This part holds the output bearing of a direct-drive robot joint in its plate and carries the joint's end stop. 120 a year, indoors.

Heights from the plate's face, up toward the link:
- Bearing outer ring: 90 across, 13 high, split, in a 90 bore; its top lies 2.00 below the face. It must be held without play against 260 N m of overturning.
- The motor housing behind the 25 mm plate has eight M5 threads on an 81.5 mm radius.
- A rotating hub, 152 across, runs 19 above the face, with a neck of 68 that goes down through the middle to the bearing.
- A hardened stop pin, 12 x 24, stands on a 58 mm radius, midway between two of those threads, and must reach height 30, in a slot in the hub. Motor torque peaks at 25 N m.
- A cover lies at height 18.5, from 78 mm radius outward.

What matters most is the grip on the split bearing ring. A spigot of 89.96 enters the bore by 2.04 mm, so it meets the ring 0.04 before the flange would seat, and the screws close that as a nip. Turning spigot and seat in one setting holds the 2.04, but the nip also hangs on the bearing's height and the depth of its bore. Bearing rings commonly run up to 0.1 under their nominal height, and such a ring would have 0.06 of play instead of a nip. So the depth of each ring's top below its plate must be measured first, and the spigot turned to that depth plus 0.04; 2.04 is only the nominal length.

Overturning loads the worst of the eight screws with 4 x 260 / (8 x 0.163) = 800 N, modest for M5. Their heads sit in counterbores 5 mm deep, flush under the cover and just outside the hub.

The ring is 18 mm thick, 178 across, in 6061. That depth lets the stop pin stand 12 mm deep in a hole of 11.98 with 6 mm of metal below it. Peak torque puts 25 / 0.058 = 430 N on the pin; impacts add to that. The 82 mm bore clears the hub's neck by 7 mm all round.

The model, in build123d:

```python
"""Motor flange. z = 0 is its face toward the link; the plate's face lies at z = -18."""

import math
from build123d import *

FLANGE_D = 178
FLANGE_T = 18
ROLLER_OD = 90
ROLLER_B = 13
ROLLER_Z = -33
PILOT_D = 82
MOTOR_BOLT_R = 81.5
MOTOR_BOLTS = 8
NIP = 0.04
STOP_HOLE = 11.98
HUB_STOP_R = 58
HUB_STOP_L = 24
METRIC = {3: (0.5, 3.4, 5.5, 5.7, 2.5), 4: (0.7, 4.5, 7, 7.6, 3), 5: (0.8, 5.5, 8.5, 9.5, 4), 6: (1, 6.6, 10, 10.5, 5), 8: (1.25, 9, 13, 14, 6), 10: (1.5, 11, 16, 17.5, 8), 12: (1.75, 13.5, 18, 21, 10)}
CLEAR = {d: row[1] for d, row in METRIC.items()}
DOWN = (Align.CENTER, Align.CENTER, Align.MAX)


def polar(r, angle, centre=(0, 0)):
    return centre[0] + r * math.cos(math.radians(angle)), centre[1] + r * math.sin(math.radians(angle))


def ring_of(r, count, start=0):
    return [polar(r, start + 360 * k / count) for k in range(count)]


def turns(corners, closed):
    """Each corner with its radius, the ways in and out, and the angle that the line turns to the left there."""
    points = [Vector(c[0], c[1]) for c in corners]
    for k, p in enumerate(points):
        into, out = (p - points[k - 1]).normalized(), (points[(k + 1) % len(points)] - p).normalized()
        if not closed:
            into, out = (out if k == 0 else into), (into if k == len(points) - 1 else out)
        yield p, (corners[k][2] if len(corners[k]) > 2 else 0), into, out, math.atan2(into.cross(out).Z, into.dot(out))


def path(corners, closed=False):
    """Lines and arcs through corners (x, y) or (x, y, radius)."""
    edges, ends = [], []
    for p, r, into, out, angle in turns(corners, closed):
        back = r * math.tan(abs(angle) / 2)
        ends.append((p - into * back, p + out * back))
        if back > 1e-6:
            edges.append(Edge.make_tangent_arc(ends[-1][0], into, ends[-1][1]))
    pairs = zip(ends, ends[1:] + ends[:closed])
    return edges + [Edge.make_line(a[1], b[0]) for a, b in pairs if (a[1] - b[0]).length > 1e-6]


def outline(corners):
    face = Face(Wire.combine(path(corners, True))[0])
    return face if face.normal_at().Z > 0 else -face


def level(z, way=1):
    """A plane with the piece's own x and y at height z; holes go in against `way`."""
    return Plane((0, 0, z), (1, 0, 0), (0, 0, way))


def spots(plane, points):
    flip = -1 if plane.z_dir.Z < -0.999 else 1
    return [plane.location * Pos(p[0], flip * p[1]) for p in points]


def holes(plane, points, d, depth):
    with Locations(*spots(plane, points)):
        Cylinder(d / 2, depth, align=DOWN, mode=Mode.SUBTRACT)


def turned(corners, mode=Mode.ADD):
    """Revolves a half section (radius, z) about z."""
    revolve(Plane.XZ * outline(corners), Axis.Z, mode=mode)


MOTOR_BOLT_AT = ring_of(MOTOR_BOLT_R, MOTOR_BOLTS, 22.5)
HUB_STOP_AT = (0, HUB_STOP_R)

r, seat, bore, foot = FLANGE_D / 2, ROLLER_OD / 2 - 0.02, PILOT_D / 2, ROLLER_Z + ROLLER_B - NIP
with BuildPart() as ring:
    turned([(bore, 0), (bore, foot), (seat - 0.5, foot), (seat, foot + 0.5), (seat, -FLANGE_T), (r, -FLANGE_T), (r, -1), (r - 1, 0)])
    holes(level(0), MOTOR_BOLT_AT, CLEAR[5], FLANGE_T)
    holes(level(0), MOTOR_BOLT_AT, 9.5, 5)
    holes(level(0), [HUB_STOP_AT], STOP_HOLE, HUB_STOP_L / 2)

result = ring.part
```
